The rod or base eye of a levelling cylinder, 36 mm wide with a 60.1 mm bore that is chamfered 2 mm at both ends, swings on a pin that stands out from one side of a steel plate. The middle of the eye is 55 mm from the plate's face, and the cylinder pushes or pulls with up to 49 kN. Each truck has two such pins, 240 a year: one in a 25 mm plate with a 60.2 mm hole, the other in a 40 mm plate with a 62 mm hole; the eye must come off for repair.

The pin is held at one end only, so its root decides. The force makes 49 kN x 55 mm = 2.7 kNm at the plate. I turn the pin from S355, which welds well, with a collar 76 mm across: about 62 MPa there.

The collar is 36 mm long and sets the eye's distance. Beyond it a 59.9 mm journal, 38 mm long, is to give the eye 1 mm of play on each side. A 3 mm fillet softens the step between them, but as drawn it is too large: the eye's 2 mm chamfer clears it only while the eye stands in the middle, and 0.77 mm nearer the collar the bore wedges on it. The fillet must become 2 mm, which the chamfer clears even with the eye against the collar. The journal's root can spare the radius: 49 kN x 19 mm = 0.93 kNm makes only 44 MPa there.

Behind the collar, a 60 mm spigot goes 19 mm into the plate. In the thinner plate that leaves 6 mm at the back for a second weld, so one piece serves both places.

The end has two tapped M10 holes, 17 mm from the axis, for a cap that holds the eye and comes off with two bolts.

The model, in CadQuery:

```python
"""Crank stub."""

from math import cos, radians, sin, tan
import cadquery as cq


def polar(radius, angle):
    return radius * cos(radians(angle)), radius * sin(radians(angle))


END_PLAY = 1
PIN_D = 60
PLAY = 0.1
STUB_D = 76
STUB_SPIGOT = 60
CENTRE_HOLE = 4
CAP_BOLTS = [polar(17, a) for a in (90, 270)]
CAP_THREAD, CAP_HOLE = 20, (8.5, 25)
JIB_T = 25
LEVEL_EYE = 36
LEVEL_OFF = 55

STUB_COLLAR, STUB_END = LEVEL_OFF - LEVEL_EYE / 2 - END_PLAY, LEVEL_OFF + LEVEL_EYE / 2 + END_PLAY
spigot = JIB_T - 6
collar = STUB_COLLAR
end = STUB_END

r, journal = STUB_SPIGOT / 2, (PIN_D - PLAY) / 2
root = PIN_D / 20

result = (
    cq.Workplane("XZ")
    .moveTo(0, -spigot)
    .lineTo(r - 1, -spigot)
    .lineTo(r, 1 - spigot)
    .lineTo(r, 0)
    .lineTo(STUB_D / 2, 0)
    .lineTo(STUB_D / 2, collar)
    .lineTo(journal + root, collar)
    .tangentArcPoint((journal, collar + root), relative=False)
    .lineTo(journal, end - 1)
    .lineTo(journal - 1, end)
    # The centre hole in the shaft's end
    .lineTo(CENTRE_HOLE * tan(radians(30)), end)
    .lineTo(0, end - CENTRE_HOLE)
    .close()
    .revolve(360, (0, 0, 0), (0, 1, 0))
    .faces(">Z")
    .workplane(origin=(0, 0, end))
    .pushPoints(CAP_BOLTS)
    .cboreHole(CAP_HOLE[0], 10, CAP_THREAD, CAP_HOLE[1])
)
```
